A transformer's core is earthed through one lead that leaves the tank by a small bushing; its insulating body is your part. In service it carries no voltage, but with the earth link removed it has to stand a 2.5 kV insulation test in wet weather. Measure from the underside of the shoulder, which seals on a gasket over a 46 mm hole. A split clamp surrounds the shoulder with an 80 mm bore and presses on its top, 20 mm up, with a lip of 62 mm bore. Its halves slide in over their studs, and their tops then reach 77. The stem is 12.7 mm thick, and the link sits on it at 219, above 41 mm of seal, cap, washers and nut. The seal on the head is 30 mm across. Under the foot, a washer 18 mm wide must be kept from turning. One per transformer, 150 a year.

The test voltage is low, so size follows from the joints and the link, with rain as the only real hazard. Glazed porcelain turned from clay needs no mould at 150 a year.

The link's height less the 41 mm stack puts the head at 178. The neck there is 38 mm across, which gives the 30 mm seal a full face. Three equal sheds, 108 mm across and 36 apart, keep part of the surface dry. Their undersides slope by 4 degrees. The lowest rim hangs at 80, 3 mm above the clamp as it slides in, and the 56 mm body clears the clamp's lip by 3 mm all round.

The shoulder is 76 mm across and 20 high, 2 mm clear of the clamp all round. A plain 42 mm tail goes 75 mm down into the oil; at this voltage it needs no grooves. The 22 mm bore leaves walls of 10 mm in the tail and 17 in the body. It narrows to 15 mm at the head to centre the stem. A slot 19 wide and 4 deep across the foot keys the washer, so the stem can't turn under its nut.

CAD program (build123d, mm):

```python
"""Earth porcelain."""

from math import radians, tan
from build123d import *

EDGE = 0.5
SHOULDER_H = 20
SHOULDER_ROUND, SHED_TIP, SHED_ROUND, SHED_CROWN = 2, 6.5, 2.5, 10  # the top shed's crown rises at this angle
THROAT_D, THROAT_L, THROAT_CONE, TAIL_BEVEL, TAIL_GROOVE, TAIL_GROOVE_R, TAIL_GROOVE_PITCH = 15, 35, 15, 3, 5, 8, 24
TAIL_WASHER_W = 26
TAIL_WASHER_CORNER = 4
TAIL_KEY, KEY_PLAY = 4, 1  # a tail washer lies so deep in its porcelain's slot, and the stem's collar as deep in the washer
CORE = dict(
    body=56, shoulder=76, tail=42, tail_l=75, grooves=0, bore=22, neck=38, top=178, metal_cap=0, stem_top=245,
    sheds=3, shed_from=82, shed_pitch=36, shed_d=(108, 108), shed_root=16, droop=4, hole=46, circle=100, studs=4, clamp=126,
)
UP = (Align.CENTER, Align.CENTER, Align.MIN)


def tail_washer_width(kind):
    return min(kind["bore"] - TAIL_WASHER_CORNER, TAIL_WASHER_W)


kind = CORE

body, shoulder, tail, bore, neck = (kind[size] / 2 for size in ("body", "shoulder", "tail", "bore", "neck"))
foot, top = -kind["tail_l"], kind["top"]
outline = [(bore, foot), (tail - TAIL_BEVEL, foot), (tail, foot + TAIL_BEVEL), (tail, 0), (shoulder, 0), (shoulder, SHOULDER_H), (body, SHOULDER_H)]
for k in range(kind["sheds"]):
    z, tip = kind["shed_from"] + k * kind["shed_pitch"], kind["shed_d"][k % 2] / 2
    drip = z - (tip - body) * tan(radians(kind["droop"]))
    outline += [(body, z), (tip, drip), (tip, drip + SHED_TIP), (body, z + kind["shed_root"])]
crown = outline[-1][1] + (body - neck) * tan(radians(SHED_CROWN))
outline += [(neck, crown), (neck, top), (THROAT_D / 2, top), (THROAT_D / 2, top - THROAT_L), (bore, top - THROAT_L - THROAT_CONE)]
with BuildPart() as part:
    with BuildSketch(Plane.XZ) as sketch:
        Polygon(*outline, align=None)
        for k in range(kind["grooves"]):  # they lengthen the creepage in the oil
            with Locations((tail - TAIL_GROOVE + TAIL_GROOVE_R, foot + (k + 1) * TAIL_GROOVE_PITCH)):
                Circle(TAIL_GROOVE_R, mode=Mode.SUBTRACT)
        fillet([v for v in sketch.vertices() if v.X > bore and (SHOULDER_H < v.Y < top or foot + 2 * TAIL_BEVEL < v.Y < 0)], SHED_ROUND)
        fillet([v for v in sketch.vertices() if abs(v.Y - SHOULDER_H) < EDGE], SHOULDER_ROUND)
    revolve(axis=Axis.Z)
    with Locations((0, 0, foot)):  # the slot that keys the tail washer
        Box(2 * kind["tail"], tail_washer_width(kind) + KEY_PLAY, TAIL_KEY, align=UP, mode=Mode.SUBTRACT)

result = part.part
```
